- Two solenoid pawls turn a transfer switch's selector by this wheel, one each way, in steps of 90°.
- Datum: selector axis; z 0 is the front face of the star wheel behind it.
- Shaft: 5.45 mm square, corners turned to 6.9.
- The pawls, 2.5 thick, lie at z 2.7 to 5.2 and 5.4 to 7.9. They hook round lobes centred 12 mm from the axis, midway between the shaft's flats.
- The selector cam's disc begins at z 12.3. Four dogs reach back from it to z 2.9, out to radius 10.3, with 4.1 mm gaps between them and a 12.1 mm space inside. Fillets of 0.5 mm lie at their roots.
- Detent levers come within 10.3 mm of the axis, up to z 2.3.
- Pull: up to 260 N, in pulses. A pawl also stops the next lobe at the end of each step, against the cam's momentum.
- Greased and enclosed; 20,000 a year.

The pawls deliver up to 260 N x 12 mm = 3.1 N m, and end each step with a blow. That blow stops the cam, so the wheel's four lobes fill the gaps between the cam's dogs, with 0.05 mm on each side. Blows then pass from lobe to dog and not through the small square shaft.

The pull bends a lobe at its root, 5.4 mm inside the lobe's centre. With a width of 4 mm and a thickness of 8.9 mm that gives 260 x 5.4 / (8.9 x 4² / 6) = 59 MPa.

A hub of 10.2 mm diameter lifts the lobes past the detent levers. In front, the lobes end 0.5 mm before the cam, clear of the fillets, and a short cone bears on the disc.

Everything is formed along the axis, so the wheel can be pressed and sintered with its square hole. It is hardened, since the pawls slide on the lobes. With four equal lobes it fits the square in any position.

The part in OpenSCAD (millimetres):

```openscad
// Ratchet wheel. Z counts from the switch's mounting face: the star wheel's front face, z 0 in the brief, is at 18.7 here.

$fn = 96;

THROW = 90;
SHAFT_SQUARE = 5.5;
SQUARE_R = 0.7;
STAR_Z = 13.7;
ROLLER_L = 5;
RATCHET_HUB_D = 10.2;
QUENCH_R = 0.5;
RATCHET_R = 6;
RATCHET_Z = 21.6;
LOBE_R = 12;
LOBE_D = 4;
LOBE_FILLET_R = 1.5;
CAM_Z = 31;

foot = STAR_Z + ROLLER_L;
face = CAM_Z - QUENCH_R;
eps = 0.01;

// A square, so that this wheel is in step whichever way it is turned onto the shaft; its round corners start no cracks in the quench.
module shaft_hole() {
    offset(r = SQUARE_R)
        square(SHAFT_SQUARE - 2 * SQUARE_R, center = true);
}

module ratchet_outline() {
    offset(r = -LOBE_FILLET_R) offset(delta = LOBE_FILLET_R)
        union() {
            circle(r = RATCHET_R);
            for (a = [THROW / 2, 3 * THROW / 2])
                rotate(a)
                    hull()
                        for (x = [-LOBE_R, LOBE_R])
                            translate([x, 0]) circle(d = LOBE_D);
        }
}

// Hub with a fillet at its root, and a raised top that keeps the lobes off the fillets of the dogs
module hub() {
    r = RATCHET_HUB_D / 2;
    rotate_extrude()
        polygon(concat(
            [[0, foot], [r, foot]],
            [for (a = [180 : -5 : 90])
                [r + QUENCH_R + QUENCH_R * cos(a), RATCHET_Z - QUENCH_R + QUENCH_R * sin(a)]],
            [[r + QUENCH_R, face], [r, CAM_Z], [0, CAM_Z]]
        ));
}

difference() {
    union() {
        translate([0, 0, RATCHET_Z])
            linear_extrude(face - RATCHET_Z) ratchet_outline();
        hub();
    }
    translate([0, 0, foot - eps])
        linear_extrude(CAM_Z - foot + 2 * eps) shaft_hole();
}
```
